This panel closes a service opening, 260 mm wide and 360 mm high, in a steel column, and carries two sockets for welding return cables. From the opening's centre, M6 threads lie at x = ±150 with y = 0, ±100 and ±200, and at x = ±50 with y = ±200 mm. Each socket has a live M20 core in an insulating spigot 28 mm across with flats 25 mm apart, clamped between a front and a back of 38 mm diameter; gloved hands twist the plugs in and out among grinding dust, and 40 panels are needed a year.

Plugging in puts a twist on the sockets, so the holes themselves have to stop them turning. Each is a 28.4 mm circle with two flats 25.4 mm apart, which fits the spigot with 0.4 mm of play. Even at the flats, the steel edge is 12.7 − 10 = 2.7 mm from the live core.

The sockets sit at mid-height, 70 mm either side of the centre. That leaves 102 mm between their fronts for a gloved hand, and keeps their backs well inside the opening.

The panel is 330 × 430 mm, overlapping the opening by 35 mm all round, with fourteen 7 mm screw holes to hold its edge against dust. It is 3 mm S235, laser-cut and painted. The odd-shaped socket holes cost no extra operation that way, and a flat sheet needs no bending.

CAD program (CadQuery, mm):

```python
"""Return cover."""

import cadquery as cq

COVER_W, COVER_H, COVER_T, COVER_PITCH = 330, 430, 3, 100
RETURN_Y = (-70, 70)
SOCKET_SPIGOT, SOCKET_FLATS, SOCKET_PLAY = 28, 25, 0.4  # for a 13 mm twist-lock plug, EN 60974-12


def row(count, pitch):
    return [(k - (count - 1) / 2) * pitch for k in range(count)]


def socket_hole(play=0):
    """The hole for a welding socket's insulating spigot; the flats take the plug's twist."""
    flats = cq.Workplane("XY").rect(SOCKET_FLATS + play, 2 * SOCKET_SPIGOT).extrude(COVER_T)
    return cq.Workplane("XY").circle((SOCKET_SPIGOT + play) / 2).extrude(COVER_T).intersect(flats)


COVER_SCREWS = [
    (u, v)
    for u in row(4, COVER_PITCH)
    for v in row(5, COVER_PITCH)
    if abs(u) > COVER_PITCH or abs(v) > COVER_PITCH
]


def make_column_cover():
    return (
        cq.Workplane("XY")
        .box(COVER_W, COVER_H, COVER_T, centered=(True, True, False))
        .edges("|Z")
        .fillet(4)
        .faces(">Z")
        .workplane(origin=(0, 0, COVER_T))
        .pushPoints(COVER_SCREWS)
        .hole(2 * 3.5)
    )


cover = make_column_cover()
for y in RETURN_Y:  # a return socket for each power source
    cover = cover.cut(socket_hole(SOCKET_PLAY).translate((y, 0, 0)))

result = cover
```
